Six blue lights on a small board need their glow spread evenly across six windows in a housing, 300 times a year. Measure from the middle of the housing's lower edge, on the inside of its front wall. The cavity is 47.4 mm long, 5.7 mm high and 3.4 mm deep, and open only below. The windows, 3.4 x 2.2 mm with round corners, pass through 1 mm of wall. Their centres are 4.2 mm up and 6.5, 13 and 19.5 mm to each side. The board's front face is 2.2 mm behind the wall, and its lights must not be touched. The piece goes in from below before the board, and nothing may be needed to fasten it. It works indoors and carries no load.

One strip serves all six windows, because six loose lenses would have to be held while the board goes in. It is 47 mm long and 1 mm thick, with a 3.0 x 1.8 mm stud for each window. The studs are 1 mm high and so end flush with the wall's outside.

Three feet, at the ends and in the middle where no light sits, reach back to 0.1 mm from the board. They trap the strip and keep at least 1.1 mm free for the lights.

Over studs and feet it is 3.1 mm deep, so it can slide up the 3.4 mm cavity and then move forward into the windows. It is printed in translucent resin with the studs upward, so no support marks the faces that people see.

The part in OpenSCAD (millimetres):

```openscad
/*
Diffuser. A strip with a stud in each window; three feet keep it off the board's lights.

The middle of the housing's lower edge, on the inside of its front wall, is at (0, -3.1, 21); the studs point along -y, z is up.
*/

$fn = 96;

PLAY = 0.2;  // a side, between plastic pieces
BAR_FRONT = -4.5;
BAR_SEAT = 21;
BAR_RECESS = 0.4;
BAR_WALL = 1.4;
LED_PITCH = 6.5;
LED_Z = 25.2;
WINDOW = [3.4, 2.2];
LED_X = [for (k = [-3, -2, -1, 1, 2, 3]) k * LED_PITCH];
LIGHT_HALF = 23.5;  // light board and its back face
LIGHT_T = 1;
LIGHT_Y = 0.1;
LIGHT_LOW = BAR_SEAT + 0.05;
LIGHT_HIGH = 26.4;

face = BAR_FRONT + BAR_WALL;
eps = 0.01;

module rounded_rectangle(size, r) {
    offset(r = r)
        square([size[0] - 2 * r, size[1] - 2 * r], center = true);
}

module strip() {
    translate([-LIGHT_HALF, face, LIGHT_LOW])
        cube([2 * LIGHT_HALF, 1, LIGHT_HIGH - LIGHT_LOW]);
}

module feet() {
    for (x = [0.6 - LIGHT_HALF, 0, LIGHT_HALF - 0.6])
        translate([x - 0.6, face, LIGHT_LOW])
            cube([1.2, LIGHT_Y - LIGHT_T - 0.1 - face, LIGHT_HIGH - LIGHT_LOW]);
}

module studs() {
    for (x = LED_X)
        translate([x, face + eps, LED_Z])
            rotate([90, 0, 0])
                linear_extrude(BAR_WALL - BAR_RECESS + eps)
                    rounded_rectangle([WINDOW[0] - 2 * PLAY, WINDOW[1] - 2 * PLAY], 0.7);
}

union() {
    strip();
    feet();
    studs();
}
```
